Two folding blades, a top plate and a motor meet in this piece of a drone's rotor. Datum: the motor's flat top, on its axis; z up, mm.

- Motor: 16 mm pilot, 6 high. Four M5 screws on a 32 circle come down through the top plate and this piece.
- Blades: pivots at x ±40. Roots 34 across, 12 thick, centred at z 19. Under each lie a 0.5 slip washer and a 2 mm rubber washer squeezed by 0.4; above it a 1 mm bush flange.
- Top plate: 5 thick, on top of the flanges. An M8 x 30 screw at each pivot comes down through it and a sleeve.
- Each blade must swing at least 90° both ways, and not much further.
- At 2,530 rpm each blade pulls outward with about 3 kN; lift is 370 N in all, torque 17.5 N m.
- Outdoors; 600 a year.

The blades pull hard and the threads are short, so I use 7075. It is milled in two set-ups, because everything is reached from above or below.

The stack fixes the heights. The blade seats lie at 19 - 6 - 0.5 - 1.6 = 10.9 mm and the top at 26 mm. The top plate then ties the upper ends of the pivots to the hub, so each pivot is held at both ends.

A post of 34 x 44 mm stands between the roots. It carries the plate, passes the four M5 screws, and stops a blade at about 113°. Only the post touches the motor. The arms clear it by 1.5 mm, so the screws clamp a small, definite face.

That leaves arms 9.4 mm thick with an M8 thread through each. Beside the thread, half the pull is 1,500 N. Lift adds more: 185 N a blade, some 390 mm outside the pivot, is 72 N m, which arm and plate take as a couple of 3,200 N, 22.3 mm apart. Together that is 4,700 N on about 240 mm², or 20 MPa; 7075-T6 yields above 400. The 16 mm bore centres the hub on the motor's pilot.

CAD program (build123d, mm):

```python
"""Propeller hub. Carries a blade on each arm; the post between them takes the top plate and stops the blades. The motor's flat top lies at z = 97."""

from build123d import *

CLEAR = {3: 3.4, 4: 4.5, 5: 5.5, 6: 6.6, 8: 9}
LEAD_IN = 0.5
BELL_TOP = 97
SHAFT_PILOT = 16
HUB_PCD = 32
PIVOT_X = 40
BLADE_Z = 116
ROOT_D = 34
ROOT_T = 12
BUSH_T = 1
DAMPER_T = 2
DAMPER_SQUEEZE = 0.4
SLIP_T = 0.5  # the root turns on a PTFE washer over the rubber, so that the spin pulls the blade straight
HUB_W = 44
HUB_POST = 34
HUB_RELIEF = 1.5
HUB_SEAT, HUB_TOP = BLADE_Z - ROOT_T / 2 - SLIP_T - DAMPER_T + DAMPER_SQUEEZE, BLADE_Z + ROOT_T / 2 + BUSH_T
DOWN = (Align.CENTER, Align.CENTER, Align.MAX)


def facing(at, way):
    """A place whose z points that way."""
    return Plane(origin=at, z_dir=way).location


def bored(diameter, depth, lead_in=0):
    """A plain hole at each current location, with a chamfered mouth if it takes a fit."""
    Cylinder(diameter / 2, depth, align=DOWN, mode=Mode.SUBTRACT)
    if lead_in:
        Cone(diameter / 2, diameter / 2 + lead_in, lead_in, align=DOWN, mode=Mode.SUBTRACT)


def both_sides(half):
    """The outline whose right half these points are, anticlockwise."""
    return [*half, *((-x, y) for x, y in reversed(half))]


def outline(points, radius=0):
    """A polygon with rounded corners; one radius, or one for each corner."""
    radii = radius if isinstance(radius, list) else [radius] * len(points)
    if sum(a[0] * b[1] - b[0] * a[1] for a, b in zip(points, [*points[1:], points[0]])) < 0:
        points, radii = points[::-1], radii[::-1]
    with BuildSketch() as shape:
        Polygon(*points, align=None)
        for point, r in zip(points, radii):
            if r:
                fillet(shape.vertices().sort_by_distance((*point, 0))[0], r)
    return shape.sketch


def hub_plan():
    with BuildSketch() as plan:
        half = [(HUB_POST / 2, HUB_W / 2), (PIVOT_X + ROOT_D / 2, ROOT_D / 2 - 4), (PIVOT_X + ROOT_D / 2, 4 - ROOT_D / 2), (HUB_POST / 2, -HUB_W / 2)]
        add(outline(both_sides(half), [0, 12, 12, 0] * 2))
    return plan.sketch


with BuildPart() as hub:
    with BuildSketch(Plane.XY.offset(BELL_TOP + HUB_RELIEF)):
        add(hub_plan())
    extrude(amount=HUB_SEAT - BELL_TOP - HUB_RELIEF)
    with BuildSketch(Plane.XY.offset(BELL_TOP)):
        RectangleRounded(HUB_POST, HUB_W, 3)
    extrude(amount=HUB_TOP - BELL_TOP)
    with Locations(facing((0, 0, BELL_TOP), (0, 0, -1))):
        bored(SHAFT_PILOT, HUB_TOP - BELL_TOP, LEAD_IN)
        with PolarLocations(HUB_PCD / 2, 4, 45):
            bored(CLEAR[5], HUB_TOP - BELL_TOP)
    with Locations((0, 0, HUB_SEAT)), GridLocations(2 * PIVOT_X, 0, 2, 1):
        bored(8, HUB_SEAT - BELL_TOP)  # M8

result = hub.part
```
